On a drone's landing gear a horizontal brace meets a sloping leg. Design the joint between them.

Both tubes are carbon, 30 mm outside, with thin walls. Their axes meet at one point, our datum. The leg runs through. The brace leaves it inboard, at 73.2° to the leg's upper part, and its end is 24 mm from the datum.

The tubes come drilled. The leg has a 4 mm hole through the datum, square to the leg, for a 40 mm spring pin. Its outboard end is turned 4.8° out of the plane of the two tubes, toward the near end of the aircraft. The brace has a 4.2 mm hole 78 mm from the datum, square to it and in that plane.

A 2 g landing pulls the brace with about 100 N and bends the joint. It must come apart for repair. Ash, mud and rain. 80 a year for this hand.

Two sockets at an odd angle with a web between them would take several set-ups to mill. Printed from nylon powder they are one piece, and 80 a year repay no mould.

Thin carbon tube needs long, even grip. The leg's collar is 108 mm long with a wall of 4.35 mm. It is slit along one side, and three M4 screws through its ears draw it shut. The spring pin sets its place on the leg. A 40 mm pin, centred on the leg, can't be got out again for a repair: inboard the brace and its socket leave no way in for a drift, and outboard the pin stands only 0.5 mm out of the collar. So this joint takes a 45 mm pin, driven in from outboard. Its hole is blind and ends 20.5 mm from the datum, which stops the pin clear of the brace with 5 mm still standing out for pliers. The landing gear's designer is asked to order the pin in that length for this joint; the hole in the leg stays as it is.

The brace's socket reaches 95 mm from the datum and holds the last 71 mm of the tube. Its outer 42 mm are slit, so the one cross bolt at 78 mm both closes the socket and holds the tube against the 100 N. A 15 mm boss stiffens the bolt's seats. Both bores are 30.3 mm, so the tubes slide in before the screws are tightened.

A 4 mm gusset in the plane of the tubes takes the bending between collar and socket.

The model, in build123d:

```python
"""Right tee."""

import math
from functools import cache
from build123d import *

CLEAR = {3: 3.4, 4: 4.5, 5: 5.5}  # clearance holes
LEAD_IN = 0.5
TUBE_D = 30
COLLAR_PIN = (4, 45)  # a spring pin sets the collar on the leg
PIN_OUT = 5  # so much of it stands out of the collar, for pliers
SPLAY = 17.5
RAKE = 15.5
BRACE_STOP = 24
FITTING_D, FITTING_BORE = 39, TUBE_D + 0.3
EAR_W, EAR_OUT, EAR_SCREW, EAR_SLIT, EAR_SEAT_D = 12, 30, 24.5, 1.5, 11
TEE_L, TEE_BRANCH, TEE_BOLT, TEE_SCREWS, GUSSET_T = 108, 95, 78, (-36, 0, 36), 4
TEE_SLIT_L, TEE_BOSS_D, TEE_BOSS_H = 42, 15, 20.5
BOLT_SEAT = 18.5
X, Y, Z = Vector(1, 0, 0), Vector(0, 1, 0), Vector(0, 0, 1)
ON = (Align.CENTER, Align.CENTER, Align.MIN)
sin, cos, tan = (lambda a, f=f: f(math.radians(a)) for f in (math.sin, math.cos, math.tan))


def polar(r, angle):
    return r * cos(angle), r * sin(angle)


def facing(at, way, across=None):
    """A place at this point whose z axis is the given way."""
    return Location(Plane(Vector(at), x_dir=across, z_dir=way))


def rod(at, way, length, d, mode=Mode.ADD):
    with Locations(facing(at, way)):
        Cylinder(d / 2, length, align=ON, mode=mode)


def bore(at, way, length, d):
    rod(at, way, length, d, Mode.SUBTRACT)


def mouth(at, way, d, size=LEAD_IN):
    """The lead-in of a bore."""
    with Locations(facing(at, way)):
        Cone(d / 2 + size, d / 2 - size, 2 * size, align=ON, mode=Mode.SUBTRACT)


LEG_WAY = Vector(sin(SPLAY) * cos(RAKE), sin(RAKE), -cos(SPLAY) * cos(RAKE))  # down the leg
LEG_OUT = Vector(cos(SPLAY), 0, sin(SPLAY))  # along the spring pin, square to the leg
TEE_FRONT = X.cross(LEG_WAY).normalized()  # square to leg and brace
TEE_SIDE, TEE_UP = LEG_WAY.cross(TEE_FRONT), X.cross(TEE_FRONT)


def collar(place, length, blended=True):
    """A collar along z with a pair of ears toward +x, which may be blended into it by straight flanks."""
    with BuildSketch(mode=Mode.PRIVATE) as section:
        Circle(FITTING_D / 2)
        Rectangle(EAR_OUT, EAR_W, align=(Align.MIN, Align.CENTER))
        if blended:
            Polygon(polar(FITTING_D / 2, -35), (EAR_OUT, -EAR_W / 2), (EAR_OUT, EAR_W / 2), polar(FITTING_D / 2, 35), align=None)
    extrude(place * section.sketch, length / 2, both=True)


def open_collar(place, length, screws):
    """Its bore, its slit, and the holes and seats of the screws that draw it shut."""
    with Locations(place):
        Cylinder(FITTING_BORE / 2, length + 40, mode=Mode.SUBTRACT)
        Box(EAR_OUT + 1, EAR_SLIT, length + 2, align=(Align.MIN, Align.CENTER, Align.CENTER), mode=Mode.SUBTRACT)
        for s in (-1, 1):
            mouth((0, 0, s * length / 2), Z * -s, FITTING_BORE, 0.8)
        for z in screws:
            bore((EAR_SCREW, -EAR_W / 2 - 1, z), Y, EAR_W + 2, CLEAR[4])
            for s in (-1, 1):
                bore((EAR_SCREW + 0.5, s * EAR_W / 2, z), Y * s, EAR_W, EAR_SEAT_D + 1)


def pin_hole(at, way):
    """Open the given way and blind at the other end, which stops the pin."""
    d, length = COLLAR_PIN
    bore(at + way * (FITTING_D / 2 + PIN_OUT - length), way, length, d)


def open_socket(way, stop, length, bolt, across):
    """A tube's socket from the origin, with flats for its cross bolt."""
    bore(way * stop, way, length, FITTING_BORE)
    mouth(way * length, -way, FITTING_BORE, 1)
    bore(way * bolt - across * FITTING_D, across, 2 * FITTING_D, 4.2)
    for s in (-1, 1):
        bore(way * bolt + across * (s * BOLT_SEAT), across * s, 4, 10)


def gusset(points):
    extrude(Face(Wire.make_polygon(points)), GUSSET_T / 2, both=True)


TEE_COLLAR = facing((0, 0, 0), LEG_WAY, TEE_FRONT)


@cache
def make_right_tee():
    with BuildPart() as part:
        collar(TEE_COLLAR, TEE_L)
        rod((0, 0, 0), -X, TEE_BRANCH, FITTING_D - 1)
        inboard = TEE_SIDE * (-math.copysign(FITTING_D / 2 - 1, TEE_SIDE.X))
        gusset([LEG_WAY * (TEE_L / 2) + inboard, LEG_WAY * (-TEE_L / 2) + inboard, -X * 58, -X * 90])
        rod(-X * TEE_BOLT - TEE_UP * TEE_BOSS_H, TEE_UP, 2 * TEE_BOSS_H, TEE_BOSS_D)
        open_collar(TEE_COLLAR, TEE_L, TEE_SCREWS)
        open_socket(-X, BRACE_STOP, TEE_BRANCH, TEE_BOLT, TEE_UP)
        pin_hole(Vector(), LEG_OUT)
        with Locations(facing(-X * TEE_BRANCH, X, TEE_FRONT)):
            Box(2 * FITTING_D, EAR_SLIT, TEE_SLIT_L, align=ON, mode=Mode.SUBTRACT)
    return part.part


result = make_right_tee()
```
